A bevel pinion in a gearbox needs a carrier in which its bearings can be preloaded on the bench, and which then slides into the housing as one unit, 120 times a year. From the pinion's back, its two 30205 taper bearings (25 by 52 by 16.25 mm, outer rings 13 wide) have their inner rings' outer ends at 0 and 57; the housing offers a bore of 62 and a flat seat at 46, less a 0.5 shim, inside a chamber 100 across. A gear 77 mm across, already fitted on the shank, has its teeth from 61 onward, and the pinion carries up to 135 N m in oil.

Both bearing seats must share one axis with the outside, so the part is turned from C45 bar.

A rib of 46 mm bore separates the seats, and the backs of both outer rings lean on it. The bearings' load lines then spread outward, which supports the overhanging pinion better than the reverse arrangement would. The body slides in the 62 mm bore with 0.03 mm of play and leaves a wall of 5 mm round the rings.

The flange is 98 mm across and 8 thick, and stops on the housing through the shim, which sets the pinion's depth. The 77 mm gear is fitted before the unit goes in, so a screwdriver has to pass it. Four M5 screws on a circle of 88 mm stand just outside that gear, and their heads end at 59 mm, 2 mm short of its teeth.

CAD program (FreeCAD, mm):

```python
"""Pinion cartridge."""

import math
import FreeCAD as App
import Part
from FreeCAD import Vector

EDGE = 0.5  # lead-in on shafts and bores
SNUG = 0.015  # a bearing's journal, k6 or m6, is this much over its ring, and its seat, M7, this much under
SLIP = 0.03  # a sliding fit's shaft is this much under its hole
CLEAR = {3: 3.4, 4: 4.5, 5: 5.5, 6: 6.6, 8: 9, 10: 11, 12: 13.5}
BEVEL_BEARING = (25, 52, 16.25, 13, 15)  # 30205
CUP_SEAT = BEVEL_BEARING[1] - SNUG
CARTRIDGE_D, CARTRIDGE_FLANGE_D, CARTRIDGE_FLANGE_T, CARTRIDGE_PCD, CARTRIDGE_RIB_D = 62, 98, 8, 88, 46  # its screws stand clear of the 77 mm gear on the shank
CARTRIDGE_NOSE = 3
CARTRIDGE_SEAT = 46
CARTRIDGE_SPAN = 57


def on_circle(d, angles):
    return [(d / 2 * math.cos(math.radians(a)), d / 2 * math.sin(math.radians(a))) for a in angles]


DIAGONALS = (45, 135, 225, 315)


def stepped(start, *steps, inside=False, edge=EDGE):
    """Half outline (radius, z) of a shaft or bore from steps (diameter, end); each outside corner has its lead-in."""
    way, points = -1 if inside else 1, []
    for k, (d, end) in enumerate(steps):
        rises = [way * (d - steps[n][0]) / 2 if 0 <= n < len(steps) else d for n in (k - 1, k + 1)]
        before, after = (0 if rise <= 0 else rise if rise < 0.6 else min(edge, rise / 2) for rise in rises)
        points += [(d / 2 - way * before, start), (d / 2, start + before)] if before > 0 else [(d / 2, start)]
        points += [(d / 2, end - after), (d / 2 - way * after, end)] if after > 0 else [(d / 2, end)]
        start = end
    return [point for k, point in enumerate(points) if k == 0 or math.dist(point, points[k - 1]) > 1e-6]


def half_section(outside, bore):
    """The face that is revolved about z."""
    points = [Vector(r, 0, z) for r, z in outside + bore[::-1]]
    return Part.Face(Part.makePolygon(points + points[:1]))


CARTRIDGE_SCREW_PLACES = on_circle(CARTRIDGE_PCD, DIAGONALS)
CARTRIDGE_END = CARTRIDGE_SEAT + CARTRIDGE_FLANGE_T
CARTRIDGE_OUTSIDE = stepped(CARTRIDGE_NOSE, (CARTRIDGE_D - SLIP, CARTRIDGE_SEAT), (CARTRIDGE_FLANGE_D, CARTRIDGE_END))
CARTRIDGE_BORE = stepped(CARTRIDGE_NOSE, (CUP_SEAT, BEVEL_BEARING[2]), (CARTRIDGE_RIB_D, CARTRIDGE_SPAN - BEVEL_BEARING[2]), (CUP_SEAT, CARTRIDGE_END), inside=True)

cartridge = half_section(CARTRIDGE_OUTSIDE, CARTRIDGE_BORE).revolve(Vector(0, 0, 0), Vector(0, 0, 1), 360)
for x, y in CARTRIDGE_SCREW_PLACES:
    cartridge = cartridge.cut(Part.makeCylinder(CLEAR[5] / 2, CARTRIDGE_FLANGE_T, Vector(x, y, CARTRIDGE_SEAT)))

result = cartridge
Part.show(result)
```
